Warm air leaves a kitchen machine through slots in its upright rear wall, 1.5 mm stainless sheet. The slots fill a circle of 60.7 mm. Around them, on the outside, sit four M4 button heads of 7.6 mm diameter, at the corners of a 71.5 mm square with the same centre. Something must shield the outlet from water that runs down the wall and from hose spray that comes at a slant, without covering any slot. It may stand out up to 100 mm. 500 a year are needed.

A short round tube, standing square on the wall, sends running water round the outlet and shades the slots from the side.

The bore must be over 60.7 mm, and the outside under about 93 mm to miss the screw heads. Tube of 65 mm with a 2 mm wall has a 61 mm bore, so it just clears the slots and has to be centred on them with care.

I cut it 38 mm long. Spray that arrives more than about 58° off the tube's axis (tan⁻¹ 61/38) then hits the wall of the tube before it can reach a slot. A jet aimed straight in is not stopped, so the space behind has to stand some water.

It is 304 stainless, sawn square at both ends and welded to the sheet. Both ends are deburred before welding, because the free one stands out where hands wipe the wall and a sawn edge would cut them. The weld is then cleaned and passivated, or it would rust in the wet.

The part in CadQuery (millimetres):

```python
"""Vent stub."""

import cadquery as cq

STOUT = 2
VENT_D = 65
VENT_OUT = 38

result = (
    cq.Workplane("XY")
    .circle(VENT_D / 2)
    .circle(VENT_D / 2 - STOUT)
    .extrude(VENT_OUT)
)
```
